Cover the face of an induction heater's control panel, a painted steel pan whose floor is flat over 153 x 188 mm with 2 mm corners, and hide the flush ends of its studs; 1,000 a year, for dry workshops. From the floor's centre, as x/y in mm, the pan has round openings of 6.8 at -66/78, -66/67.6, -66/57.2, 34.5/37.5, 44.9/37.5 and, 10.4 apart, four from 34.5/17.5 to 65.7/17.5, of 6.2 at 36.5/-28.5 and 62.5/-28.5, of 8.2 at -53/-28 and -13/-28, and of 12.2 at 37/-5.5 and 64/-5.5. Rectangular ones are 21.6 x 17.6 at -35.5/65, 21 x 23 at 3/69.5, 31.5/69.5 and 60/69.5, 76 x 39.5 at -30.5/17 and 26 x 28 at 51/-69.5; lamp holders snap into the 6.8 holes with barbs 7.5 across, and controls into the last three sizes with barbs 0.5 proud above and below.

A self-adhesive polycarbonate film, 0.5 mm thick, covers the stud ends and needs no fixings of its own. It is die cut, so the outline and all 21 openings keep their places to each other.

The film fills the flat floor exactly: 153 x 188 mm with 2 mm corners. Any larger, its edge would climb the pan's bend and lift.

Lamp holders and snap-in controls are pushed in from the front, through the film. Cut to the steel's sizes, it would catch their barbs and be torn or pulled up. So each round opening is 0.8 mm larger than the one in the steel, and each rectangle is 0.8 mm wider and 1.2 mm higher. A lamp holder's 7.5 mm barb then passes a 7.6 mm hole, and the barbs of the larger controls clear the film by 0.1 mm above and below.

The part in build123d (millimetres):

```python
"""Overlay, seen from the front: its glued back lies at z = 0, and the centre of the pan's floor at x = 0, y = 263.5 (TRAY_Z)."""

from build123d import *

NECK_HOLE = {6: 6.2, 8: 8.2, 12: 12.2, 16: 16.2, 20: 20.3, 25: 25.3, 27: 27.3}  # for the threaded necks of switches and sockets
TRAY_W = 157
TRAY_H = 192
TRAY_Z = 263.5
TRAY_R = 4
TRAY_FLOOR_R = 2
OVERLAY_T = 0.5
LAMP_PITCH = 10.4
LAMP_HOLE = 6.8
STAGE_LAMPS = [(-66, 341.5 - k * LAMP_PITCH) for k in range(3)]
STATUS_LAMPS = [(34.5 + k * LAMP_PITCH, 301) for k in range(2)]
FAULT_LAMPS = [(34.5 + k * LAMP_PITCH, 281) for k in range(4)]
RED_LAMPS, GREEN_LAMPS = STAGE_LAMPS[:2] + STATUS_LAMPS[:1] + FAULT_LAMPS, [STAGE_LAMPS[2], STATUS_LAMPS[1]]
DISPLAY_AT = (-35.5, 328.5)
DISPLAY_CUT = (21.6, 17.6)
SETTERS = [(3 + k * 28.5, 333) for k in range(3)]
SETTER_CUT = (21, 23)
METER_AT = (-30.5, 280.5)
METER_CUT = (76, 39.5)
KNOBS = [(-53, 235.5), (-13, 235.5)]
SQUARE_BUTTONS = [(37, 258), (64, 258)]
STAGE_BUTTON_AT = (36.5, 235)
TOGGLE_AT = (62.5, 235)
ROCKER_AT = (51, 194)
ROCKER_CUT = (26, 28)
ON = (Align.CENTER, Align.CENTER, Align.MIN)
CUT = Mode.SUBTRACT


def rod(d, z0, z1, at=((0, 0),), mode=Mode.ADD):
    """Round bosses, or holes, from z0 to z1 at each place."""
    with Locations(*at), Locations((0, 0, z0)):
        Cylinder(d / 2, z1 - z0, align=ON, mode=mode)


def block(w, h, z0, z1, at=((0, 0),), mode=Mode.ADD):
    """Square bosses, or pockets, from z0 to z1 at each place."""
    with Locations(*at), Locations((0, 0, z0)):
        Box(w, h, z1 - z0, align=ON, mode=mode)


def pad(w, h, r, z0, z1, at=((0, 0),), draft=0, mode=Mode.ADD):
    """Pads with round corners; with draft they narrow from z0 toward z1."""
    with BuildSketch(Plane.XY.offset(z0)) as outline, Locations(*at):
        RectangleRounded(w, h, r)
    extrude(outline.sketch, z1 - z0, taper=draft, mode=mode)


PANEL_HOLES = {LAMP_HOLE: RED_LAMPS + GREEN_LAMPS, NECK_HOLE[6]: [TOGGLE_AT, STAGE_BUTTON_AT], NECK_HOLE[8]: KNOBS, NECK_HOLE[12]: SQUARE_BUTTONS}
PANEL_WINDOWS = {DISPLAY_CUT: [DISPLAY_AT], SETTER_CUT: SETTERS, METER_CUT: [METER_AT], ROCKER_CUT: [ROCKER_AT]}


def panel_cutouts(z0, z1, ease=0):
    """The openings for the controls; the overlay's are eased to pass their barbs."""
    for d, spots in PANEL_HOLES.items():
        rod(d + ease, z0, z1, spots, CUT)
    for (w, h), spots in PANEL_WINDOWS.items():
        block(w + ease, h + 1.5 * ease, z0, z1, spots, CUT)


with BuildPart() as overlay:
    pad(TRAY_W - 2 * TRAY_FLOOR_R, TRAY_H - 2 * TRAY_FLOOR_R, TRAY_R - TRAY_FLOOR_R, 0, OVERLAY_T, [(0, TRAY_Z)])
    panel_cutouts(0, OVERLAY_T, 0.8)

result = overlay.part
```
